Water from a laboratory bath is pumped past an electric heater inside a closed vessel. This part is that vessel's body; a floor and a lid close its ends.

- The 1,000 W element hangs from the lid. It is 22 mm across and reaches 125 mm below the body's upper end.
- Heights from the body's lower end: the pump's outlet is at 37 mm and faces the front; the return line is at 134 mm and leaves to the left. Both lines have a 9 mm bore, and their fittings end in an 11.9 mm root.
- The lid reaches 4 mm into the body.
- The water is at 0.3 bar and up to 60 °C in a fault. A thermal cut-out must feel the temperature from outside.
- Room: 70 mm across and 160 high.
- The element must stay covered, and air must be able to leave.
- 200 a year.

Stock 304 tube, 50 x 1.5 mm, resists warm water and needs only sawing to 147 mm and two drilled holes. The 47 mm bore leaves about 12 mm round the element. The length leaves 22 mm under it.

Pressure hardly matters: 0.03 MPa x 23.5 / 1.5 gives 0.5 MPa in the wall. The 1.5 mm is there for TIG welding the floor, lid and fittings, and it is thin enough to pass heat quickly to a cut-out strapped outside.

Both holes are 12 mm, to take the fittings' roots. The inlet is low and the outlet high, so water rises past the element. The top of the outlet fitting's 9 mm bore is at 138.5 mm, 4.5 mm below the lid's inner end, which leaves a shallow pocket of air. The element's legs pass through this pocket and are not covered there, so the element must be ordered with legs that are unheated to at least 10 mm below the body's upper end.

The part in CadQuery (millimetres):

```python
"""Canister tube."""

import cadquery as cq

DECK = 50
HOSE_BORE = 12
RETURN_Z = 187
PUMP_Z = 90
CAN_D = 50
CAN_WALL = 1.5
CAN_L = 147
CAN_FLOOR = 3
CAN_INLET, CAN_OUTLET = PUMP_Z - DECK - CAN_FLOOR, RETURN_Z - DECK - CAN_FLOOR

inlet = cq.Workplane("XZ").center(0, CAN_INLET).circle(HOSE_BORE / 2).extrude(CAN_D)
outlet = cq.Workplane("YZ").center(0, CAN_OUTLET).circle(HOSE_BORE / 2).extrude(-CAN_D)

tube = (
    cq.Workplane("XY")
    .circle(CAN_D / 2)
    .circle(CAN_D / 2 - CAN_WALL)
    .extrude(CAN_L)
    .cut(inlet)
    .cut(outlet)
)

result = tube
```
